This adjustable screw carries a clamp's pressure from the arm to the work. Heights are from the fixture's bolt line.
- The arm lies from 40 to 56 mm up and has a slot 9 mm wide. The spindle enters from below.
- Below and above the arm sit a 2 mm washer and an M8 thin nut, 5 mm thick.
- A rubber tip is moulded round the lower end, with 3 mm of rubber under the steel. It covers 6.5 mm of shank above the head, and its mould needs plain shank just above that to seal on.
- The tip's face must be adjustable from 2 to 14 mm up, with the upper nut fully on the thread.
- Thrust: 1.7 kN. The rubber must not be pierced or pulled off.
- 20,000 a year, in cutting oil.

Load hardly matters to the shank: 1.7 kN on an M8 thread's 36.6 mm² is 46 MPa. The adjustment and the rubber settle the shape.

The shank is 56 mm long above the head. With the upper nut just short of the end chamfer, the tip's face is 1.3 mm below the bolt line. With the lower nut at the start of the thread, it is 16.5 mm above. Both ends go beyond the range asked for.

The lower end is upset into a head nearly 13 mm across and 6 mm high. It spreads the thrust over the rubber and gives the rubber a rim to hold behind. The head tapers downwards and its face ends in a 2 mm round, so no sharp edge cuts into the pad.

The thread starts 7.5 mm above the head, which leaves 1 mm of plain shank for the mould. I head the blank from 23MnB4, roll the thread, temper it to class 8.8 and zinc plate it.

The part in build123d (millimetres):

```python
"""Spindle, upright. Heights here are from the top of its head, 9 mm above the tip's face, and not from the bolt line."""

from build123d import *

HEAD_R = 0.5
SPINDLE_D = 8
SPINDLE_L = 56
SPINDLE_CHAMFER = 0.7
SPINDLE_HEAD_D, SPINDLE_HEAD_H, SPINDLE_FACE_D, SPINDLE_FACE_R = 13, 6, 11, 2  # a rounded cone that fills the tip
SPINDLE_HEAD = [(0, 0, 0), (0, -SPINDLE_HEAD_H, 0), (SPINDLE_FACE_D / 2, -SPINDLE_HEAD_H, SPINDLE_FACE_R), (SPINDLE_HEAD_D / 2, 0, HEAD_R)]


def outline(corners):
    """A face from corners (u, v, radius)."""
    with BuildSketch(mode=Mode.PRIVATE) as sketch:
        with BuildLine():
            FilletPolyline([c[:2] for c in corners], radius=[c[2] for c in corners], close=True)
        make_face()
    return sketch.sketch


with BuildPart() as spindle:
    Cylinder(SPINDLE_D / 2, SPINDLE_L, align=(Align.CENTER, Align.CENTER, Align.MIN))
    chamfer(spindle.edges().sort_by(Axis.Z)[-1], SPINDLE_CHAMFER)
    with BuildSketch(Plane.XZ):
        add(outline(SPINDLE_HEAD))
    revolve()

result = spindle.part
```
